A welding torch rides beside a robot's wrist; this part joins its clamp to the wrist disc. X runs forward along the torch, Y from torch to wrist axis, Z across. The origin is the rear edge of the clamp's back face, at mid-height.

- Clamp back: 37 (X) × 36 mm (Z) at Y = 0, facing +Y. Four M6 threads pitched 21 × 22 mm about X = 18.5; two 5 mm dowels at X = 18.5, Z = ±11.
- Wrist disc: Ø112, axis at Y = 127, facing forward. A guide 36.1 mm wide runs along Y, with its floor at X = −111. Four M6 threads pitched 40 (Y) × 18 mm (Z). The joint must set ±2 mm along Y, with screws driven from the front.
- A Ø50 cable cuff lies along Y = −28, behind X = −28.

Worst load: 100 N any way at X = 471, Y = 7. Keep it light; the robot carries it. We need 300 a year.

The load sits far forward, so the leg across to the wrist mostly sees torsion: 100 N × 568 mm = 57 N·m. I cut the arm from 40 mm 6061-T6 plate and mill both sides to 36 mm, +0/−0.05, to fit the 36.1 mm guide; plate as rolled can be several tenths off. The other faces that matter are milled too. At 300 a year this avoids a casting pattern.

From a 22 mm pad the arm rises at 20°, which leaves about 13 mm over the cuff's front end. It turns into a 29 mm thick leg through a 45 mm inside radius.

A pocket 38 × 24 mm and 22 mm deep lightens the leg from its sole, leaving a 7 mm web and 6 mm sides. Even reckoned as an open channel, that section sees 55 N/mm² in shear, about a third of yield.

The four foot holes are slots, 6.6 × 10 mm, for the ±2 mm of setting. Their counterbores are slotted too, so the heads travel along. The pad's screws are counterbored, and its dowels fix the clamp's place.

The part in CadQuery (millimetres):

```python
"""Arm."""

from math import radians, tan
import cadquery as cq

CLEAR = {2: 2.4, 3: 3.4, 4: 4.5, 5: 5.5, 6: 6.6, 8: 9}
FLANGE_Y = 155
BRACKET_SET = 2
CLAMP_W = 37
SADDLE_T = 28
PAD_SCREW_DX = 21
PAD_SCREW_DZ = 22
PAD_DOWEL_D = 5
ARM_T, PAD_T, ARM_SLOPE, ARM_FILLET, ARM_HEEL = 36, 22, 20, 45, 22
FOOT_X, FOOT_T, FOOT_OVER = -111, 29, 32
FOOT_Y = FLANGE_Y - SADDLE_T
FOOT_SCREW_DY, FOOT_SCREW_DZ, M6_CBORE_D, FOOT_CBORE_DEPTH, PAD_CBORE_DEPTH = 40, 18, 11, 6.5, 9
SOLE_POCKET_Y, SOLE_POCKET_L, SOLE_POCKET_W, SOLE_POCKET_DEPTH = 78, 38, 24, 22  # lightens the arm

rise, toe, heel = tan(radians(ARM_SLOPE)), FOOT_X + FOOT_T, FOOT_X + ARM_HEEL
end = FOOT_Y + FOOT_OVER + ARM_T / 2

part = (
    cq.Workplane("XY")
    .polyline([
        (0, 0), (CLAMP_W, 0), (CLAMP_W, PAD_T), (0, PAD_T),
        (toe, PAD_T - toe * rise), (toe, end), (FOOT_X, end),
        (FOOT_X, ARM_HEEL - heel * rise), (heel, -heel * rise),
    ])
    .close()
    .extrude(ARM_T / 2, both=True)
    .edges(cq.selectors.NearestToPointSelector((toe, PAD_T - toe * rise, 0)))
    .fillet(ARM_FILLET)
)

foot = cq.Workplane("YZ", origin=(toe, FOOT_Y, 0))
foot_end = (
    foot.moveTo(FOOT_OVER, -ARM_T / 2)
    .threePointArc((FOOT_OVER + ARM_T / 2, 0), (FOOT_OVER, ARM_T / 2))
    .lineTo(FOOT_OVER, ARM_T)
    .lineTo(FOOT_OVER + ARM_T, ARM_T)
    .lineTo(FOOT_OVER + ARM_T, -ARM_T)
    .lineTo(FOOT_OVER, -ARM_T)
    .close()
    .extrude(-FOOT_T)
)
part = part.cut(foot_end)

for length, width, depth in ((6, CLEAR[6], FOOT_T), (M6_CBORE_D, M6_CBORE_D, FOOT_CBORE_DEPTH)):
    slots = (
        cq.Workplane("YZ", origin=(toe, FOOT_Y, 0))
        .rarray(FOOT_SCREW_DY, FOOT_SCREW_DZ, 2, 2)
        .slot2D(length + 2 * BRACKET_SET, width)
        .extrude(-depth)
    )
    part = part.cut(slots)

sole_pocket = (
    cq.Workplane("YZ", origin=(FOOT_X, SOLE_POCKET_Y, 0))
    .slot2D(SOLE_POCKET_L, SOLE_POCKET_W)
    .extrude(SOLE_POCKET_DEPTH)
)
part = part.cut(sole_pocket)

pad = cq.Workplane("ZX", origin=(CLAMP_W / 2, PAD_T, 0))
part = (
    part.copyWorkplane(pad)
    .rarray(PAD_SCREW_DZ, PAD_SCREW_DX, 2, 2)
    .cboreHole(CLEAR[6], M6_CBORE_D, PAD_CBORE_DEPTH)
)
part = (
    part.copyWorkplane(pad)
    .pushPoints([(side * PAD_SCREW_DZ / 2, 0) for side in (-1, 1)])
    .hole(PAD_DOWEL_D - 0.02)
)

result = part
```
